- Closes the right end of a scrubber's brush deck and carries the free ends of two rollers. A cleaner takes it off daily, without tools, to draw the rollers.
- Datum: top face of the deck's frame, midway between the rollers, at this part's outer face.
- Frame: its top is flat from 4.5 to 15 mm inward and has an M4 thread 12 mm in, on the middle. It runs from 59 mm ahead of the middle to 67 mm behind.
- A bearing bar lies against the inside. Its two 23.7 mm hubs, 31 mm ahead of and behind the middle and 66 mm down, locate in this part.
- Three M3 studs join bar, part and an outer rubber skirt: at the middle and 53 mm either side, 74 mm down.
- The deck's rear ledge, 27 to 33 mm down, is to be covered to 80 mm behind the middle.
- Load: 290 N fore or aft at one roller's axis, when the robot pushes on a caught roller.
- The floor comes within 89 mm of the datum.
- Wet; 1,500 a year.

One bend does most of the work. The plate hangs down outside the deck, and its top edge turns in 19 mm to rest on the frame, where a single thumb screw holds it.

A caught roller pushes with 290 N, 66 mm below the frame: 19 N m. The top edge is 119 mm long, so it tips about its end, and the screw in the middle must hold 19 / 0.059 = 320 N.

I choose 2 mm 5052 aluminium. It is light in the hand and stands up to water. Laser cutting places the two 24 mm windows and the stud holes in one go, so the hubs sit where the rollers need them. Two recesses leave three tabs on the top edge, and a small wing at the rear covers the ledge. The foot ends 82 mm down, 7 mm above the highest floor. Tumbling takes the burrs off an edge that is handled every day; powder coat follows.

The part in FreeCAD (millimetres):

```python
"""End plate. The brief's datum lies at x = -203, y = -9, z = 123; inward is +x, ahead is -y, up is +z."""

import FreeCAD as App
import Part
from FreeCAD import Vector

SHEET, BEND_R = 2, 2
DECK_CLEAR = 27
ROLLERS_Y, ROLLER_D = (-40, 22), 60
ROLLER_Z = DECK_CLEAR + ROLLER_D / 2
DECK_Y = sum(ROLLERS_Y) / 2
END_X, END_TOP, END_FROM, END_TO, END_FOOT, END_WINDOW = -203, 125, -68, 51, 43, 24
THUMB_AT = (-191, DECK_Y)
STUDS_Y = (-62, DECK_Y, 44)
STUD_Z = 49
X = Vector(1, 0, 0)
Z = Vector(0, 0, 1)


def prism(points, way):
    """Extrudes the face through the corners."""
    return Part.Face(Part.makePolygon(points + points[:1])).extrude(way)


def fillet_at(shape, radius, middles):
    """Rounds the edges that have their middles at the given points."""
    edges = [e for e in shape.Edges if any(e.CenterOfMass.distanceToPoint(m) < 1e-4 for m in middles)]
    return shape.makeFillet(radius, edges)


def block(x0, x1, y0, y1, z0, z1, radius):
    """A box with rounded upright edges."""
    box = Part.makeBox(x1 - x0, y1 - y0, z1 - z0, Vector(x0, y0, z0))
    return fillet_at(box, radius, [Vector(x, y, (z0 + z1) / 2) for x in (x0, x1) for y in (y0, y1)])


def holes(points, way, d, depth):
    return [Part.makeCylinder(d / 2, depth, p, way) for p in points]


CLEAR = {3: 3.4, 4: 4.5, 5: 5.5, 6: 6.6, 8: 8.4}  # clearance holes
FRAME_TOP = END_TOP - SHEET
END_WINDOWS = [Vector(END_X, y, ROLLER_Z) for y in ROLLERS_Y]
STUDS = [Vector(END_X, y, STUD_Z) for y in STUDS_Y]

# bent sheet
plate = prism([
    Vector(END_X + 19, END_FROM, END_TOP),
    Vector(END_X, END_FROM, END_TOP),
    Vector(END_X, END_FROM, END_FOOT - 2),
    Vector(END_X + SHEET, END_FROM, END_FOOT - 2),
    Vector(END_X + SHEET, END_FROM, FRAME_TOP),
    Vector(END_X + 19, END_FROM, FRAME_TOP),
], Vector(0, END_TO - END_FROM, 0))
middle_y = (END_FROM + END_TO) / 2
plate = fillet_at(plate, BEND_R + SHEET, [Vector(END_X, middle_y, END_TOP)])
plate = fillet_at(plate, BEND_R, [Vector(END_X + SHEET, middle_y, FRAME_TOP)])

# wing that covers the deck's rear ledge
wing = prism([
    Vector(END_X, END_TO, 88),
    Vector(END_X, 74, 88),
    Vector(END_X, 74, 100),
    Vector(END_X, END_TO, END_TOP - SHEET - BEND_R),
], X * SHEET)
wing = fillet_at(wing, 2, [Vector(END_X + SHEET / 2, 74, z) for z in (88, 100)])
plate = plate.fuse(wing).removeSplitter()

cuts = holes(END_WINDOWS, X, END_WINDOW, SHEET)
cuts += holes(STUDS, X, CLEAR[3], SHEET)
cuts += holes([Vector(*THUMB_AT, FRAME_TOP)], Z, CLEAR[4], SHEET)
for y in (DECK_Y - 32, DECK_Y + 32):
    cuts.append(block(END_X + 9, END_X + 25, y - 13, y + 13, FRAME_TOP, END_TOP, 2))

result = plate.cut(cuts).removeSplitter()
Part.show(result)
```
